Inside a multirotor's belly, this plate joins eight arm ribs to the landing gear. It is bonded to a flat of radius 139 mm, and a live power board sits 6 mm above it. From the centre, with x to the aircraft's left and y aft, in mm:

- Rib tabs, 14 × 3, lie across radius 129 at 22.5° and every 45° onward.
- M3 screws pass at (±30, ±30), (±84, ±66), (±96, ±66), (−59, 12) and (−83, −12).
- M4 landing-gear screws pass at (±94, 54) and (±94, −18).
- A cable grommet needs Ø9 at (72, −46), an aerial stem Ø6 at (102, −78), and a fan a Ø27 opening at (−71, 0).

Each rib pushes down with up to 73 N, and a hard landing brings 300 N through the M4 screws. Yearly need: 60.

The plate must spread screw loads over a thin belly and must not conduct under a live board. Phenolic laminate, 2 mm thick, does both, and a router cuts the whole outline and every hole from flat sheet without a tool of its own.

At Ø274 mm it stays 2 mm inside the flat. The rib slots are 3.2 mm wide, which leaves 0.1 mm of adhesive on each side of a tab. Their round ends, left by the cutter, lie beyond the tab's 14 mm, so the tab needs no rounding. About 6 mm of laminate remains outside each slot.

A Ø64 mm centre hole and three Ø40 mm windows save about 20 g. A fourth window, in the left front quarter, would swallow the grommet's hole, so that quarter has none. Screw holes are 3.4 and 4.5 mm, the normal clearance for M3 and M4.

CAD program (CadQuery, mm):

```python
"""Floor."""

import math
import cadquery as cq

ARMS = 8
SECTOR = 360 / ARMS
BOND = 0.1  # glue line
CLEAR = {2: 2.4, 2.5: 2.9, 3: 3.4, 4: 4.5}  # clearance holes for metric screws
PLATE = 2
WHIP_AT = (102, -78)
WHIP_THREAD = 6
FLOOR_D, FLOOR_BORE, FLOOR_WINDOW, FLOOR_WINDOW_R = 274, 64, 40, 82
FAN_AT = (-71, 0)
FAN_PITCH = 24
FAN_BORE = 27
RIB_R = 129
RIB_T = 3
RIB_TAB = 14
HUB_GROMMET_AT = (72, -46)
GROMMET_HOLE = 9
STACK_XY = 30
LEG_Y = 18
GEAR_BLOCK_X = 94
GEAR_SCREW_Y = 36
RAIL_X = 90
HANGER_Y = 66
HANGER_SCREW_X = 6


def polar(r, angle):
    return r * math.cos(math.radians(angle)), r * math.sin(math.radians(angle))


def circle_of(r, count, start=0):
    return [polar(r, start + 360 * k / count) for k in range(count)]


def corners(x, y):
    return [(x, y), (-x, y), (-x, -y), (x, -y)]


STACK_AT = corners(STACK_XY, STACK_XY)
BLOCK_AT = [(s * GEAR_BLOCK_X, LEG_Y) for s in (1, -1)]
GEAR_SCREW_AT = [(x, y + s * GEAR_SCREW_Y) for x, y in BLOCK_AT for s in (1, -1)]
FAN_HOLES = corners(FAN_PITCH / 2, FAN_PITCH / 2)
FAN_SCREW_AT = [(FAN_AT[0] + x, FAN_AT[1] + y) for x, y in FAN_HOLES[::2]]
HANGER_AT = corners(RAIL_X, HANGER_Y)
HANGER_SCREW_AT = [(x + s * HANGER_SCREW_X, y) for x, y in HANGER_AT for s in (1, -1)]

rib_slot_w = RIB_T + 2 * BOND

result = (
    cq.Workplane("XY")
    .circle(FLOOR_D / 2)
    .extrude(PLATE)
    .polarArray(RIB_R, SECTOR / 2, 360, ARMS)
    .slot2D(RIB_TAB + rib_slot_w, rib_slot_w, 90)
    .cutBlind(PLATE)
    .pushPoints(STACK_AT + HANGER_SCREW_AT + FAN_SCREW_AT)
    .circle(CLEAR[3] / 2)
    .cutBlind(PLATE)
    .pushPoints(GEAR_SCREW_AT)
    .circle(CLEAR[4] / 2)
    .cutBlind(PLATE)
    .pushPoints([HUB_GROMMET_AT])
    .circle(GROMMET_HOLE / 2)
    .cutBlind(PLATE)
    .pushPoints([WHIP_AT])
    .circle((WHIP_THREAD + 0.4) / 2)
    .cutBlind(PLATE)
    .pushPoints([(0, 0)])
    .circle(FLOOR_BORE / 2)
    .cutBlind(PLATE)
    .pushPoints(circle_of(FLOOR_WINDOW_R, 4, 45)[:3])
    .circle(FLOOR_WINDOW / 2)
    .cutBlind(PLATE)
    .pushPoints([FAN_AT])
    .circle(FAN_BORE / 2)
    .cutBlind(PLATE)
)
```
